Shaft from a differential to one rear wheel hub of a 1,000 kg electric vehicle.

- Datum: the differential's middle; x outward along the axle.
- Side gear: 25 mm bore, x = 12 to 48, with two opposite keyways 8 mm wide.
- Lip seal in the gear case near x = 55, for a 32 mm shaft.
- Thrust washer: 25.3 mm bore, x = 366 to 378. It bears on the wheel bearing's inner ring.
- Hub: 25 mm bore, x = 379 to 448, also with two opposite 8 mm keyways. It runs in its own bearing, so the shaft sees no bending.
- Hub nut: M20 x 1.5, 24 mm high, seated at x = 448. It clamps with 55 kN back to the washer.
- The shaft goes in from the wheel's side, through a 46 mm bore.
- Torque: 312 N m peak, both ways.
- 1,000 a year.

Only torque and the nut's pull load this shaft. It is turned at both ends from bright 42CrMo4 bar, hardened and tempered to 36 HRC, and ground on its seats. The land under the seal is plunge-ground as well, since a drawn or spiral surface would let oil past the lip.

The body is 32 mm, which suits the seal and makes a shoulder at x = 366 for the washer. Pull and torque meet in the shoulder's inner corner, so it has a radius of 0.6 mm. A plain washer bore leaves only 0.15 mm for it and would ride on the radius, so the washer's designer is asked for a chamfer of 0.6 mm at both ends of the bore; the washer then fits either way round. The ring that is left, 253 mm², takes the 55 kN at 218 MPa.

Both seats are 25 mm, and a short cone at the inner end leads through the seal. A lip wants 25° at most, and a cone straight up from the seat in 3 mm would rise at 49° and cut it. So the shaft steps up to 29 mm at x = 49, with a radius of 0.6 mm, and the cone runs from there to 32 mm at x = 53, which is 21°. The inner keys pass the lip ahead of the cone. Keys of 8 x 7 mm would reach 32 mm over their corners, wider than the open lip of about 30.5 mm, so the inner keyways are only 3.1 mm deep, for flat 8 x 5 x 32 keys that reach 29.9 mm. At peak torque these press on the side gear with 312,500 / (2 x 12.5 x 24 x 1.9) = 274 MPa, which key steel stands.

Each seat has two opposite keyways. Those under the hub are the deeper ones, 4 mm for 8 x 7 x 32 keys, and leave a core of 17 mm. Even if that core carried everything, 16 x 312,500 / (π x 17³) = 324 MPa in shear, which soft steel wouldn't stand and the hardened steel does.

The thread starts behind a relief 17.7 mm across, loaded with 55,000 / 246 = 224 MPa by the nut. It ends at x = 476, 4 mm past the nut, so the whole shaft is 464 mm long.

The model, in build123d:

```python
"""Half shaft, drawn along z; z = 0 is the wheel's middle, at the brief's x = 430."""

from build123d import *

X = Vector(1, 0, 0)
Z = Vector(0, 0, 1)
CUT = Mode.SUBTRACT
BOTH = (-1, 1)
WHEEL_X = 430
REAR_BEARING_Z = -52
AXLE_TIP_Z = 46
THRUST_WASHER = (52, 12)
AXLE_THREAD, RELIEF_D, RELIEF_ZS = 20, 17.7, (16, 21)  # DIN 76 relief
KEY, KEY_ZS, KEY_GRIP = (8, 7, 32), (-4, 31 - WHEEL_X), 0.03  # DIN 6885 A, two to a seat, driven into P9 keyways
KEY_FLOORS = (8.5, 9.4)  # the inner keys are flat, 8 x 5 x 32, to pass the seal's lip
SHAFT_D = 32
SHAFT_SEAT_D = 25
SHAFT_TIP_X = 12
LEAD_D = 29  # the cone to the seal begins here, narrower than the open lip
CORNER_R = 0.6  # the thrust washer's bore needs a chamfer to match
CASE_HALF = 55


def outline(plane, corners, radius=0):
    """A polygon that faces the way its plane does."""
    corners = list(corners)
    if sum(a[0] * b[1] - a[1] * b[0] for a, b in zip(corners, corners[1:] + corners[:1])) < 0:
        corners.reverse()
    with BuildSketch(plane) as sketch:
        Polygon(*corners, align=None)
        if radius:
            fillet(sketch.vertices(), radius)
    return sketch.sketch


def turned(profile, mode=Mode.ADD):
    """A profile of (diameter, z), revolved about z."""
    revolve(outline(Plane.XZ, [(d / 2, z) for d, z in profile]), Axis.Z, mode=mode)


def half_turn(sign):
    """Half a turn about z for -1, and none for 1."""
    return Rot(0, 0, 90 - 90 * sign)


SHAFT_SHOULDER_Z = REAR_BEARING_Z - THRUST_WASHER[1]
AXLE_END = [*((RELIEF_D, z) for z in RELIEF_ZS), (AXLE_THREAD, RELIEF_ZS[1]), (AXLE_THREAD, AXLE_TIP_Z - 2), (AXLE_THREAD - 4, AXLE_TIP_Z), (0, AXLE_TIP_Z)]


def axle_end(seat):
    return [(seat, RELIEF_ZS[0] - 1), (seat - 2, RELIEF_ZS[0]), *AXLE_END]


def key_outline(z, floor, grip=KEY_GRIP):
    with BuildSketch(Plane((floor, 0, z), x_dir=Z, z_dir=X)) as slot:
        SlotOverall(KEY[2] - grip, KEY[0] - grip)
    return slot.sketch


tip, neck = SHAFT_TIP_X - WHEEL_X, CASE_HALF - 6 - WHEEL_X
with BuildPart() as shaft:
    turned([(0, tip), (SHAFT_SEAT_D - 2, tip), (SHAFT_SEAT_D, tip + 1), (SHAFT_SEAT_D, neck), (LEAD_D, neck), (SHAFT_D, neck + 4), (SHAFT_D, SHAFT_SHOULDER_Z), (SHAFT_SEAT_D, SHAFT_SHOULDER_Z), *axle_end(SHAFT_SEAT_D)])
    for z in (neck, SHAFT_SHOULDER_Z):
        fillet(shaft.edges().sort_by_distance((0, SHAFT_SEAT_D / 2, z))[0], CORNER_R)
    for side in BOTH:
        for z, floor in zip(KEY_ZS, KEY_FLOORS):
            extrude(half_turn(side) * key_outline(z, floor), KEY[1], mode=CUT)

result = shaft.part
```
